A small fan's motor base needs a cover that also carries the rating text. The base's outer face is flat and about 49.6 mm across. At its centre is an open well of 21.6 mm diameter, in which the shaft's end turns 1 mm below the face; dust must be kept out of it. A window for the wires breaks the face from about 17 mm radius outward and may stay partly open. A wire guard passes about 2 mm above the face. The base is warmed by the motor in air of up to 50 °C, and 60,000 fans a year take one each.

Film is enough here, since nothing presses on the cover. Self-adhesive polyester, 0.1 mm thick, spans the well without sagging onto the shaft 1 mm below, stays far clear of the guard and stands the motor's warmth.

A plain 42 mm disc leaves a ring about 10 mm wide to stick round the well, and stops 3.8 mm short of the face's edge, so it can be placed by hand without hanging over. It covers only the inner part of the wire window. The round outline has no corners to lift and suits a simple steel-rule die.

The model, in CadQuery:

```python
"""Label."""

import cadquery as cq

LABEL_D, LABEL_T = 42, 0.1

result = cq.Workplane("XY").circle(LABEL_D / 2).extrude(LABEL_T)
```
